- A spring contact that grips a round 1.57 mm pin and ends one wire of a sensing cable.
- Datum: the inner face of the housing's front wall. The pin comes through a 1.8 mm hole there and reaches 7.9 mm in.
- A retainer's flat face stands 16.7 mm behind the datum. Wall and retainer together must locate the contact.
- Wire: 1 mm over its insulation, with a 0.7 mm conductor bundle.
- Four contacts share a 12.6 mm round nose, on a 5.6 mm circle, with plastic between them.
- The pin is tin-plated, and its nose is rounded to a radius of 0.7 mm. Each side should press with 1 to 2 N.
- At most 9 V and 1 mA; −20 to 75 °C.
- 80,000 a year.

At 80,000 a year a progressive die pays, so everything is bent from one strip: phosphor bronze 0.3 mm thick, tinned over nickel to match the pin.

A single U channel, 2.6 mm wide, runs from the leaves to the tail. Its walls rise to 3 mm in front and carry two leaves, 2 mm wide and 4.8 mm long from the bend at the root to the throat. They close to a gap of about 1.1 mm, so the pin spreads each by some 0.2 mm. With the walls giving too, I estimate 1.4 N a leaf, to be measured. The tips flare by 25° to lead the pin in.

A tongue, 0.8 mm wide, reaches forward to the front wall, and the tail reaches back to the retainer. The length is 16.6 mm, which leaves 0.1 mm of float.

Two pairs of wings, each 1.7 mm long, close on the conductor to 0.64 mm and on the insulation to 1 mm.

CAD program (FreeCAD, mm):

```python
"""Socket contact."""

import FreeCAD as App
import Part
from FreeCAD import Vector
from math import atan2, cos, degrees, pi, radians, sin, sqrt, tan

WIRE_D = 1
CRIMPED_D = 0.64
SLACK = 0.05
STRIP_T, BEND_R = 0.3, 0.6
BOX_W = 2.6
BOX_H = 3
BOX_FRONT = -6
BOX_BACK = -9.6
LEAF_W, LEAF_L, LEAF_ROOT, LEAF_GAP, FLARE_L, FLARE = 2, 4.8, 0.3, 1.1, 0.55, 25  # a pin spreads each leaf and its wall by 0.23, with 1.4 N
TONGUE_W, WING_GAP, WING_L, RUN_OUT = 0.8, 0.8, 1.7, 2
TROUGH_H = BEND_R + STRIP_T
WINGS = {BOX_BACK - WING_GAP: (1.25, CRIMPED_D), BOX_BACK - 2 * WING_GAP - WING_L: (1.5, WIRE_D)}  # front edge: height when open, bore when closed
SOCKET_END = min(WINGS) - WING_L - RUN_OUT
TROUGH_GIRTH = BOX_W - 2 * TROUGH_H + pi * (BEND_R + STRIP_T / 2)
CRIMP_R = {d: sqrt(d ** 2 / 4 + STRIP_T * (TROUGH_GIRTH + 2 * (height - TROUGH_H)) / pi) for height, d in WINGS.values()}  # outside of the closed wings


def polar(radius, angle):
    return Vector(radius * cos(radians(angle)), radius * sin(radians(angle)), 0)


def rounded_block(width, bottom, radius, front, length):
    """A tall block with its two lower long edges rounded, running back from front."""
    block = Part.makeBox(width, length, 2 * BOX_H, Vector(-width / 2, front - length, bottom))
    edges = [
        e for e in block.Edges
        if abs(e.CenterOfMass.z - bottom) < 1e-6 and abs(e.CenterOfMass.x) > width / 4
    ]
    return block.makeFillet(radius, edges)


def channel(height, front, length):
    """A length of strip bent to a U, running back from front."""
    outside = rounded_block(BOX_W, 0, BEND_R + STRIP_T, front, length)
    inside = rounded_block(BOX_W - 2 * STRIP_T, STRIP_T, BEND_R, front, length)
    below = Part.makeBox(2 * BOX_W, length, 2 * height, Vector(-BOX_W, front - length, -height))
    return outside.cut(inside).common(below)


def leaf_side(p):
    """Edges along one side of the leaf: three straights joined by two bends."""
    return [
        Part.LineSegment(p[0], p[1]).toShape(),
        Part.Arc(p[1], p[2], p[3]).toShape(),
        Part.LineSegment(p[3], p[4]).toShape(),
        Part.Arc(p[4], p[5], p[6]).toShape(),
        Part.LineSegment(p[6], p[7]).toShape(),
    ]


root = Vector((BOX_W - STRIP_T) / 2, BOX_FRONT + LEAF_ROOT, BOX_H - LEAF_W)
throat = Vector((LEAF_GAP + STRIP_T) / 2, root.y + LEAF_L, BOX_H - LEAF_W)
lean = degrees(atan2(root.x - throat.x, LEAF_L))

# distance from each corner of the leaf's centre line to the ends of its bend
root_bend = (BEND_R + STRIP_T / 2) * tan(radians(lean / 2))
throat_bend = (BEND_R + STRIP_T / 2) * tan(radians((lean + FLARE) / 2))

# distance from each corner to the middle of its bend
root_mid = (BEND_R + STRIP_T / 2) * (1 / cos(radians(lean / 2)) - 1)
throat_mid = (BEND_R + STRIP_T / 2) * (1 / cos(radians((lean + FLARE) / 2)) - 1)

# points along the centre line, each with its heading
centre_line = [
    (root - Vector(0, 1, 0), 90),
    (root - polar(root_bend, 90), 90),
    (root + polar(root_mid, 180 + lean / 2), 90 + lean / 2),
    (root + polar(root_bend, 90 + lean), 90 + lean),
    (throat - polar(throat_bend, 90 + lean), 90 + lean),
    (throat + polar(throat_mid, (lean - FLARE) / 2), 90 + (lean - FLARE) / 2),
    (throat + polar(throat_bend, 90 - FLARE), 90 - FLARE),
    (throat + polar(FLARE_L, 90 - FLARE), 90 - FLARE),
]
inner = [p + polar(STRIP_T / 2, heading + 90) for p, heading in centre_line]
outer = [p + polar(STRIP_T / 2, heading - 90) for p, heading in centre_line]

outline = Part.Wire(
    leaf_side(inner)
    + [Part.LineSegment(inner[-1], outer[-1]).toShape()]
    + leaf_side(outer[::-1])
    + [Part.LineSegment(outer[0], inner[0]).toShape()]
)
leaf = Part.Face(outline).extrude(Vector(0, 0, LEAF_W))

tongue = Part.makeBox(TONGUE_W, -BOX_FRONT, STRIP_T, Vector(-TONGUE_W / 2, BOX_FRONT, 0))  # stops on the housing's front wall
pieces = [
    channel(BOX_H, BOX_FRONT, BOX_FRONT - BOX_BACK),
    leaf,
    leaf.mirror(Vector(0, 0, 0), Vector(1, 0, 0)),
]
for front, (_, bore) in WINGS.items():
    pieces.append(channel(TROUGH_H, front + WING_GAP, WING_GAP))
    # drawn as a step; on the real part the channel tapers into each closed crimp
    radius = CRIMP_R[bore]
    centre = Vector(0, front, radius + SLACK / 2)
    back = Vector(0, -1, 0)
    seam = Part.makeBox(SLACK, WING_L, 2 * radius, Vector(-SLACK / 2, front - WING_L, centre.z))
    wings = Part.makeCylinder(radius, WING_L, centre, back)
    wings = wings.cut(Part.makeCylinder(bore / 2, WING_L, centre, back)).cut(seam)
    pieces.append(wings)
pieces.append(channel(TROUGH_H, SOCKET_END + RUN_OUT, RUN_OUT))  # the retainer bears on this tail

result = tongue.multiFuse(pieces).removeSplitter()
Part.show(result)
```
